- Closes the seam between two 90 mm barrels of a robot arm and hides the screws that join them.
- Datum: the end face of the fixed socket, z = 0. The ring's seat is 88.5 mm across from z = −9 to 0 and ends below at a shoulder, 90 mm across on the foot and 89.4 mm on the two cast housings.
- The next barrel, 90 mm across, starts at z = +1. At two of the three seams it turns against the socket at up to 180°/s; at the third it stands still.
- Ten countersunk M4 heads lie 0.15 mm under the seat at z = −4.9. They must be reachable for service without cutting the ring.
- At the two turning seams, a plastic ring up to 87.8 mm across lies in the gap further in.
- Splashes and dust to IP54, with grease on the running edge.
- 6,000 a year.

It has to stretch over a barrel, grip its seat and press on a moving face, so it is an endless band of moulded nitrile, which also stands the grease.

The inside is 87.9 mm across. The 88.5 mm seat stretches it by 0.7%, and that grip holds it without glue, so it can be slid aside to reach the screws.

It is 10.2 mm wide: 9 mm of seat, 1 mm of gap and 0.2 mm more, by which its edge presses on the next barrel. At 180°/s that edge rubs at only 0.14 m/s.

The band is 1.15 mm thick, so once stretched it stands about 0.4 mm proud of the 90 mm barrels, and 0.7 mm proud of the housings' 89.4 mm ends. Its outer corners are rounded by 0.4 mm.

The model, in build123d:

```python
"""Large flat ring."""

from dataclasses import dataclass
from build123d import *

GAP = 1  # between a socket's end and the next barrel
RING_T, RING_GRIP, RING_LIP = 0.75, 0.3, 0.2  # flat rubber ring: its seat stretches it, and its greased edge presses on the next barrel
WEB = 5
Z_SPLINE = 4
HAT_T = 2
WASHER_T = 0.8
LINING_T = 0.5
CLUTCH_R = 12
CLUTCH_FITTED = 1.6
SPRING_SEAT_H = 1.1
STAR_T = 1.5
PLATE_T = 6
PLATE_SPIGOT = 1.5
STANDOFF = 9
BUSH_TOP, LONG_BUSH_TOP = 11, 20  # the long one gives the large joints' thicker wires their length to twist


@dataclass(eq=False)
class Module:
    """One size of joint. z runs from the barrel's output end to the cap, and the port looks along +x."""

    name: str
    r: float  # barrel
    h: float  # height of the port's axis
    port: float  # end of the port
    recess: float  # depth of a socket, and length of the seat of its flat ring
    blend: float  # between barrel and port
    rim: float  # height of the slanted rim on the axis
    slant: float
    top: float  # of the cap
    near_round: tuple  # the cap's shoulder at the port: across, high
    far_round: tuple  # and opposite
    cap_screw_r: float
    cap_screws: tuple  # lengths, near and far
    pockets: tuple  # depths of their seats
    spigot_r: float
    seam_screw: int
    seam_count: int
    gear_size: int
    spline_r: float
    spline_w: float
    roller_w: float
    track: tuple  # the row of crossed rollers: radius, distance from the bearing's front, half its diagonal
    gear_screw: float
    gear_count: int
    output_count: int
    gear_screw_len: int
    output_screw_len: int
    stator_r: float
    air_gap_r: float
    rotor_bore_r: float
    stack: float
    overhang: float
    slots: int
    board_r: float
    notch_x: float  # floor of the notch toward the port: a supply plug passes between it and the barrel
    clutch_t: float  # strip of the brake's wave spring
    clutch_n: int  # and its force as fitted
    motor_nm: tuple  # without end, peak
    nm_per_amp: float
    gear_nm: tuple  # the gear's limits: mean of a cycle, starts and stops, emergency stop
    rated: float  # of the joint: the lesser of motor and gear
    peak: float
    speed: float

    def __post_init__(self):
        self.amps = round(self.motor_nm[0] / self.nm_per_amp, 1)
        self.seat_r = self.r - RING_T
        self.bore_r = self.spigot_r + 0.5
        self.pitch_r = self.gear_size * 1.27
        self.gear_bolt_r = self.bore_r - self.gear_screw - 0.5
        self.output_bolt_r = self.spline_r - self.gear_screw
        self.lead_r = self.stator_r + 4.5
        self.standoff_r = self.board_r - 4
        self.collar_r = max(CLUTCH_R, self.rotor_bore_r + 2)
        self.bush_top = LONG_BUSH_TOP if self.name == "Large" else BUSH_TOP
        self.z_face = -GAP - self.recess
        self.z_roller = Z_SPLINE + self.spline_w
        self.z_hat = self.z_roller + self.roller_w
        self.z_seat = self.z_hat + HAT_T
        self.z_web = self.z_seat + WEB
        self.z_stack = self.z_web + 1 + self.overhang
        self.z_collar = self.z_stack + self.stack + 2
        self.z_leads = self.z_stack + self.stack + self.overhang
        self.z_star = self.z_leads + 2.6
        self.z_washer = self.z_star + STAR_T + LINING_T
        self.z_spring = self.z_washer + WASHER_T
        self.z_hub = self.z_spring + CLUTCH_FITTED
        self.z_plate = self.z_hub + SPRING_SEAT_H
        self.z_sleeve = self.z_plate + PLATE_SPIGOT
        self.z_deck = self.z_plate + PLATE_T
        self.z_ring = self.z_deck + 3.8
        self.z_board = self.z_deck + STANDOFF
        self.z_output_heads = self.z_roller + 5 - self.output_screw_len


LARGE = Module("Large", r=45, h=60, port=58.8, recess=9, blend=7, rim=90, slant=20, top=115, near_round=(7, 4), far_round=(18, 18), cap_screw_r=38, cap_screws=(25, 35), pockets=(5.5, 13),
               spigot_r=41, seam_screw=4, seam_count=10, gear_size=17, spline_r=30, spline_w=6.5, roller_w=18, track=(31, 9, 3.2), gear_screw=3, gear_count=12, output_count=16, gear_screw_len=25, output_screw_len=20,
               stator_r=30, air_gap_r=21.5, rotor_bore_r=16.5, stack=16, overhang=4.5, slots=18, board_r=39, notch_x=33.5, clutch_t=0.25, clutch_n=70, motor_nm=(0.58, 0.8), nm_per_amp=0.12, gear_nm=(39, 54, 110), rated=39, peak=54, speed=180)


def figure(points, plane=Plane.XY):
    """A closed outline through (u, v) or (u, v, corner radius)."""
    with BuildSketch(plane) as sketch:
        with BuildLine():
            Polyline(*[p[:2] for p in points], close=True)
        make_face()
        for u, v, radius in (p for p in points if len(p) == 3):
            fillet(sketch.vertices().sort_by_distance((u, v, 0))[0], radius)
    return sketch.sketch


def turned(points, mode=Mode.ADD):
    revolve(figure(points, Plane.XZ), Axis.Z, mode=mode)


def flat_ring_section(s):
    low, high = -s.recess, GAP + RING_LIP
    return [(s.seat_r - RING_GRIP, low), (s.r + 0.1, low, 0.4), (s.r + 0.1, high, 0.4), (s.seat_r - RING_GRIP, high)]


s = LARGE

with BuildPart() as band:
    turned(flat_ring_section(s))

result = band.part
```
